- One of the two outer uprights of a three-limb transformer core. It carries the flux of one coil between the lower and upper yoke.
- Flux: 4 V a turn at 60 Hz. The whole core, about 150 kg, may lose no more than 200 W at no load.
- Datum: limb centre. The yokes are 90 mm high and 120 mm deep, and the window between them is 330 mm high. The core's outer corners are 255 mm above and below centre.
- Yoke ends will be cut to suit the corner joint chosen here.
- The coil slides on from above before the upper yoke is laid; its bore is 93 × 128 mm.
- The finished core is clamped at the yokes, dipped in varnish and baked.
- Quantity: 6,000 a year.

Low loss at 4 V a turn decides the steel: grain-oriented sheet, 0.23 mm thick, with the grain along the limb. A 90 mm width matches the yokes, so flux density stays even. With ten sheets to a 2.4 mm packet it is 4 / (4.44 × 60 × 0.0108 × 0.958) = 1.45 T.

At the corners flux must turn without running far across the grain, so the ends are mitred at 45°. A plain mitre would leave one gap right through the stack. Packets of two lengths therefore alternate: 510 mm and 500 mm along the outer edge, 340 mm and 320 mm along the inner. This shifts the joint by 10 mm from packet to packet, and each gap is bridged by its neighbours.

Every cut is straight, so the sheets are sheared from strip with no die for the outline. No bolt passes through the limb, which keeps its full section.

CAD program (CadQuery, mm):

```python
"""Outer limb."""

import cadquery as cq

LIMB_W = 90
STACK = 120
WINDOW_H = 330
CORE_H = WINDOW_H + 2 * LIMB_W
PACKET_T = 2.4
CORE_LAP = 10
PACKET_PAIRS = round(STACK / (2 * PACKET_T))


def laminations(long, short, packets):
    """A stack of sheared strips, in which so many packets of the short outline lie in turn with those of the long one."""
    laps = (
        cq.Workplane("XZ")
        .polyline(long)
        .close()
        .extrude(PACKET_T / 2, both=True)
        .cut(cq.Workplane("XZ").polyline(short).close().extrude(PACKET_T, both=True))
        .val()
    )
    gaps = (
        cq.Workplane("XY")
        .rarray(1, 2 * PACKET_T, 1, packets)
        .eachpoint(lambda loc: laps.moved(loc))
    )
    stack = cq.Workplane("XZ").polyline(long).close().extrude(STACK / 2, both=True)
    return stack.cut(gaps)


half, tip, z, d = LIMB_W / 2, CORE_H / 2, WINDOW_H / 2, CORE_LAP / 2
long = [(half, -tip), (half, tip), (half - d, tip), (-half, z + d), (-half, -z - d), (half - d, -tip)]
short = [(half, d - tip), (half, tip - d), (-half, z - d), (-half, d - z)]

result = laminations(long, short, PACKET_PAIRS + 1)
```
